At each end of a stator, the coils of three phases form concentric rings. Design the insulation between the middle and outer rings.

- Axial datum: the stack's end face.
- Middle ring: 79 mm outside diameter. Outer ring: 80 mm inside diameter. Both stand from 10.5 to 26 mm.
- Below 10.5 mm the coils' necks run on down to the slots, and in places those of the two rings face each other. Each of these necks is wrapped in 0.2 mm of aramid tape, up to 10.5 mm. From 8.5 mm up they keep to their rings' diameters, tape included, so the gap between them is the same.
- Earthed metal begins at 32 mm; three screw heads within 37 mm of the axis reach in to 29.8 mm.
- Full phase voltage, on a 460 V supply, lies across the gap. No straight path may remain through a joint or close round an edge.
- Winding temperature reaches 140 °C. The assembly is laced and varnished.
- It is fitted by hand from the end.

Two per motor make 4,000 a year.

The radial gap is only 0.5 mm, and any overlap needs two layers in it. Laminate 0.18 mm thick takes 0.36 mm there. PET film between aramid papers suits the temperature and accepts varnish.

A plain strip is die cut and rolled to sit on the 79 mm ring. It is 19.5 mm wide, from 8.5 to 28 mm, so it stands 2 mm beyond both edges of the rings and lengthens the path round them. The necks run on past its lower edge. There their tape keeps the phases apart, and the strip overlaps the tape by 2 mm. Its upper edge stays about 4 mm from earthed metal.

A butt joint would leave an open slit between phases. Instead, the strip's end runs straight for 3 mm, rises over its start, and curls back down, lapping by about 6 mm. The strip stays open until fitted, so it can be adjusted to the wound rings. Lacing and varnish then hold it.

CAD program (FreeCAD, mm):

```python
"""Outer barrier. Its lower edge is at z = 0, which lies 8.5 mm from the stack's end face."""

import FreeCAD as App
import Part
from FreeCAD import Vector
from math import cos, degrees, radians, sin

END_TURN_RISE = 10.5
END_TURN_H = 26
TIER_IN, TIER_T, TIER_GAP = 30.4, 4.3, 0.5  # the end turns keep 3 mm of air to the frame
TIER_R = [TIER_IN + TIER_T / 2 + k * (TIER_T + TIER_GAP) for k in range(3)]
BARRIER_T, BARRIER_PROUD, BARRIER_ARC, BARRIER_FLAT, BARRIER_LAP, BARRIER_CURL = 0.18, 2, 353, 3, 8, 0.61  # the strip's end, curled to a share of its radius, laps over its start
BARRIER_Z, BARRIER_TOP = END_TURN_RISE - BARRIER_PROUD, END_TURN_H + BARRIER_PROUD
BARRIER_W, BARRIER_R = BARRIER_TOP - BARRIER_Z, [r + TIER_T / 2 for r in TIER_R[:2]]
radius = BARRIER_R[1]

Z = Vector(0, 0, 1)
end = radians(BARRIER_ARC)
outward = Vector(cos(end), sin(end), 0)
along = Vector(-sin(end), cos(end), 0)
curl_radius = BARRIER_CURL * radius
curl_angle = degrees(BARRIER_LAP / curl_radius)
curl_centre = outward * (radius + BARRIER_T / 2 - curl_radius) + along * BARRIER_FLAT


def strip_side(offset):
    """One long side of the strip's profile, offset outward from its inner face."""
    r = radius + offset
    ring = Part.makeCircle(r, Vector(0, 0, 0), Z, 0, BARRIER_ARC)
    flat = Part.makeLine(outward * r, outward * r + along * BARRIER_FLAT)
    curl = Part.makeCircle(curl_radius + offset - BARRIER_T / 2, curl_centre, Z,
                           BARRIER_ARC - 360, BARRIER_ARC - 360 + curl_angle)
    return [ring, flat, curl]


inner = strip_side(0)
outer = strip_side(BARRIER_T)
start_cap = Part.makeLine(inner[0].valueAt(inner[0].FirstParameter), outer[0].valueAt(outer[0].FirstParameter))
end_cap = Part.makeLine(outer[2].valueAt(outer[2].LastParameter), inner[2].valueAt(inner[2].LastParameter))

profile = Part.Wire(outer + [end_cap] + inner[::-1] + [start_cap])
barrier = Part.Face(profile).extrude(Vector(0, 0, BARRIER_W))

result = barrier
Part.show(result)
```
